A steel shelf on a cart needs a member across its end, between two long rails that are 38.1 mm high and whose inner faces are 633.8 mm apart. The shelf's plate lies on top of it, flush with the rails, a thin upright screen is fixed against its outer side, and beyond that a lift carriage moves past, so nothing may stick out. Take the shelf's full load of 50 kg at the middle as the worst case, in a dry workshop, and plan for 200 a year.

The plate above and the screen beside it both want a flat face, and the rails set the height. A 38.1 mm square tube gives all three. In S235 it welds to the rails and the plate without fuss.

It is sawn square at both ends to 633.8 mm and needs no holes, which leaves one cut per piece.

The wall is 2.4 mm. With 490 N at the middle of a beam that is free at its ends, the moment is 490 × 0.634 / 4 = 78 N m. The section modulus is 3,630 mm³, so the stress is 21 MPa, and the beam sinks by 0.18 mm. The welded ends and the plate make it stiffer still. Strength would allow a thinner wall.

The part in CadQuery (millimetres):

```python
"""Shelf cross rail."""

import cadquery as cq

RAIL, RAIL_WALL, RAIL_R = 38.1, 2.4, 4
SHELF_Y = 355

length = 2 * (SHELF_Y - RAIL)
side = RAIL
bore = side - 2 * RAIL_WALL

tube = cq.Workplane("XY").rect(side, side).extrude(length).edges("|Z").fillet(RAIL_R)
core = cq.Workplane("XY").rect(bore, bore).extrude(length).edges("|Z").fillet(RAIL_R - RAIL_WALL)

result = tube.cut(core)
```
